Cold refrigerant gas returns through this part from a fixed evaporator to a compressor that shakes on rubber mounts, with 20 bar as the highest pressure. The evaporator's socket faces down; measured from its mouth, the compressor's socket faces up 131 mm to the rear and 17.5 mm higher, in line with it, and both have a bore of 8.1 mm and take a lap of 7 mm. The compressor's flank is 40 mm to the side of this line and a housing panel 78 mm, the space is free to 75 mm above the evaporator's mouth, and there must be room for foam 6 mm thick and, near the evaporator, a straight place for a 14 mm sensor clip. The evaporator is lowered into place with the pipe already brazed to it; 2,500 are needed a year.

A direct pipe between the two sockets would be short and stiff, and the compressor's shaking would work on its joints. I lead the pipe 55 mm out to the side, past the compressor's flank, and back in over its top. The sloping run between is 153 mm long from corner to corner, and with the two side legs it gives way in every direction.

The tube is copper, 8 x 0.8 mm. Gas at suction pressure is thin, so it needs a wide bore, here 6.4 mm. At 20 bar the hoop stress is 2 MPa x 8 / (2 x 0.8) = 10 MPa.

The last leg points straight down, so it enters the compressor's socket as the evaporator is lowered, and only that joint of the pipe is left to braze in the housing. The first side leg is straight for 25 mm, enough for the sensor clip. With its foam the pipe is 20 mm thick, which leaves 5 mm to the flank and 13 mm to the panel. The four bends share one radius of 15 mm.

The model, in CadQuery:

```python
"""Suction line, in the housing's coordinates: x across, y to the rear, z up. The mouth of the evaporator's socket lies at (-30, 184, 180)."""

from math import tan
import cadquery as cq

T = 1.5
BASE_Z = 12
LINE = (8, 0.8)  # tube: diameter, wall
PIPE_R = 15  # bend radius
LAP = 7  # how far the lines lap
POT = (140, 170, 155)
POT_Y = 285
POT_Z = BASE_Z + T + 14
SUCTION_AT = (-30, POT_Y + 30)  # the compressor's stub: x, y
CROSS_Z, SUCTION_X = 150, -85  # crossing of the line
TAIL_X, TAIL_Y, TAIL_Z = 30, 184, 180  # ends of the evaporator


def rounded(points, radius):
    """Straight runs from corner to corner, joined by bends."""
    edges = []
    here = points[0]
    for a, b, c in zip(points, points[1:], points[2:]):
        before, after = (b - a).normalized(), (c - b).normalized()
        reach = radius * tan(before.getAngle(after) / 2)
        start, end = b - before * reach, b + after * reach
        if (start - here).Length > 0.01:
            edges.append(cq.Edge.makeLine(here, start))
        edges.append(cq.Edge.makeTangentArc(start, before, end))
        here = end
    edges.append(cq.Edge.makeLine(here, points[-1]))
    return cq.Wire.assembleEdges(edges)


def bent_tube(route, size, radius):
    """Tube along the corners of a route."""
    points = [cq.Vector(*p) for p in route]
    return (
        cq.Workplane(cq.Plane(origin=points[0], normal=points[1] - points[0]))
        .circle(size[0] / 2)
        .circle(size[0] / 2 - size[1])
        .sweep(rounded(points, radius))
    )


SUCTION = [
    (-TAIL_X, TAIL_Y, TAIL_Z + LAP),
    (-TAIL_X, TAIL_Y, CROSS_Z),
    (SUCTION_X, TAIL_Y, CROSS_Z),
    (SUCTION_X, SUCTION_AT[1], 230),
    (*SUCTION_AT, 230),
    (*SUCTION_AT, POT_Z + POT[2] + 15 - LAP),
]

result = bent_tube(SUCTION, LINE, PIPE_R)
```
